- A friction motor works only while its discs are pressed together. This part presses them through a disc spring, and sets the force.
- It sits on a hollow stem with an M12 × 0.75 thread and turns with it.
- Spring: 25 mm outside, 12.2 mm bore, 1.35 mm high when free. It must end up 0.75 mm high, where it gives 240 N. Its outer edge bears on this part.
- Room: from the spring's face, 4.6 mm along the stem before the next unit. A fixed pin passes 15 mm from the axis.
- Only the end away from the spring can be reached with a tool.
- The setting must not drift; adhesive on the thread is allowed.
- Dry, inside a sealed housing that is used outdoors. 6,000 a year.

The force depends on position, so a fine thread is the adjuster. From first touch the spring closes by 1.35 − 0.75 = 0.6 mm, which is 0.8 of a turn. The fitter can set it by angle, without a gauge.

The spring's edge runs at a radius of 12.5 mm. A nut 26 mm across with 0.3 mm chamfers keeps it on the flat face, and passes the fixed pin by 2 mm.

At 4 mm high it has five turns of thread and fits the room. The thread's shear at 240 N is about 3 MPa, so height is not a matter of strength.

There is no space at the side for a hexagon and a wrench. Two blind holes, 2 mm across and 2 mm deep on a 9.5 mm radius, take a pin spanner from the free end.

It is turned and tapped from stainless 303 bar, which cuts cleanly and needs no plating.

The part in build123d (millimetres):

```python
"""Preload nut."""

import math
from build123d import *

STEM_D = 12
NUT_H = 4


def polar(r, angle):
    return r * math.cos(math.radians(angle)), r * math.sin(math.radians(angle))


def around(r, angles):
    return [polar(r, a) for a in angles]


def corners_at(sketch, corners):
    return [v for v in sketch.vertices() if any(math.dist((v.X, v.Y), c[:2]) < 1e-4 for c in corners)]


def shape(*corners):
    """A closed outline through (u, v), or (u, v, radius) where the corner is round."""
    points = [c[:2] for c in corners]
    anticlockwise = sum(a[0] * b[1] - a[1] * b[0] for a, b in zip(points, points[1:] + points[:1])) > 0
    with BuildSketch() as s:
        Polygon(*(points if anticlockwise else points[::-1]), align=None)
        for radius in sorted({c[2] for c in corners if len(c) > 2 and c[2] > 0}):
            fillet(corners_at(s, [c for c in corners if c[2:] == (radius,)]), radius)
    return s.sketch


def section(*corners):
    """Half the section of a round piece, through (r, z), or (r, z, chamfer)."""
    with BuildSketch() as s:
        add(shape(*[c[:2] for c in corners]))
        for size in sorted({c[2] for c in corners if len(c) > 2}):
            chamfer(corners_at(s, [c for c in corners if c[2:] == (size,)]), size)
    return Plane.XZ * s.sketch


def turned(*corners, mode=Mode.ADD):
    revolve(section(*corners), Axis.Z, mode=mode)


def plain(at, along, d, depth):
    return {"at": tuple(at), "along": tuple(along), "d": d, "depth": depth}


def drill(holes):
    """Drilled holes, and their threads at the major diameter."""
    sizes = [(h, h[d], h[depth]) for h in holes for d, depth in (("d", "depth"), ("tap", "tap_depth")) if d in h]
    add([Solid.make_cylinder(d / 2, depth + 0.3, Plane(h["at"], z_dir=h["along"]).offset(-0.3)) for h, d, depth in sizes], mode=Mode.SUBTRACT)


DOWN = (0, 0, -1)
PRELOAD_NUT_HOLES = [plain((*at, NUT_H), DOWN, 2, 2) for at in around(9.5, (0, 180))]  # for a pin spanner

with BuildPart() as p:
    turned((STEM_D / 2, 0), (13, 0, 0.3), (13, NUT_H, 0.3), (STEM_D / 2, NUT_H))
    drill(PRELOAD_NUT_HOLES)

result = p.part
```
